In the hydraulic damper of a prosthetic knee, this part pushes oil through the valves. It slides 40 mm in a 24 mm bore. With its lower face at full extension as datum, the chamber's floor is 41 mm below, the rod guide 10.5 mm above, and a 4.5 mm oil port in the bore's wall is centred 8 mm above and must stay open. The rod meets it 9 mm above the datum with an 8 mm shoulder and an M6 stud 8.5 mm long. A bought ring, 24 × 19 × 2.9 mm, seals and guides it. Oil at up to 200 bar presses on its lower face, which makes 9.0 kN. Its joint to the rod has to be tightened from below. 3,000 a year.

Everything here but the two spanner holes is concentric, so I turn, groove and tap the piston in one chucking, from stainless steel 420 tempered to 800 MPa. The body is 23.9 mm across: the seal's ring guides it, and steel stays 0.05 mm off the bore. The groove is 3 mm wide with a 19 mm root and starts 1.8 mm above the lower face.

At full extension the port lies beside the piston's upper end. A plain cylinder 9 mm high would cover most of it, so the top 1.5 mm is stepped down to 21 mm, and oil reaches the port through a ring 1.5 mm wide.

The M6 thread runs right through and holds the rod, while the push goes through the top face into the rod's shoulder. Allowing for the shoulder's tapered edge, 9.0 kN bears on about 17 mm² with some 540 MPa, which the steel takes. Two blind holes, 2.5 mm wide and 3 mm deep, take a pin spanner from below.

The model, in FreeCAD:

```python
"""Piston."""

import math
import FreeCAD as App
import Part
from FreeCAD import Vector

LEAD_IN = 0.4
BORE_D = 24
ROD_THREAD = 6
PISTON_H = 9
PISTON_PLAY = 0.1
PISTON_RING = (19, 1.8, 3)
PISTON_NOSE = (21, 1.5)
PISTON_PINS = (6.3, 2.5, 3)


def half_section(points):
    """The half section of a turned piece, from (radius, z) corners."""
    corners = [Vector(x, 0, z) for x, z in points]
    return Part.Face(Part.makePolygon(corners + corners[:1]))


def drilled(at, d, depth):
    """What the drill takes out for a hole going up from this point."""
    r = d / 2
    point = r / math.tan(math.radians(59))
    hole = Part.makeCylinder(r, depth, at)
    tip = Part.makeCone(r, 0, point, at + Vector(0, 0, depth))
    return hole.fuse(tip)


PISTON_HOLES = [drilled(Vector(way * PISTON_PINS[0], 0, 0), *PISTON_PINS[1:]) for way in (-1, 1)]

r, (root, low, wide) = (BORE_D - PISTON_PLAY) / 2, PISTON_RING
step = PISTON_H - PISTON_NOSE[1]

# its stepped top keeps the port open at full extension
piston = half_section([
    (ROD_THREAD / 2, 0),
    (r, 0),
    (r, low),
    (root / 2, low),
    (root / 2, low + wide),
    (r, low + wide),
    (r, step - LEAD_IN),
    (r - LEAD_IN, step),
    (PISTON_NOSE[0] / 2, step),
    (PISTON_NOSE[0] / 2, PISTON_H),
    (ROD_THREAD / 2, PISTON_H),
]).revolve(Vector(0, 0, 0), Vector(0, 0, 1), 360)

# a pin spanner here tightens the piston on the rod's stud from below
piston = piston.cut(PISTON_HOLES).removeSplitter()

result = piston
Part.show(result)
```
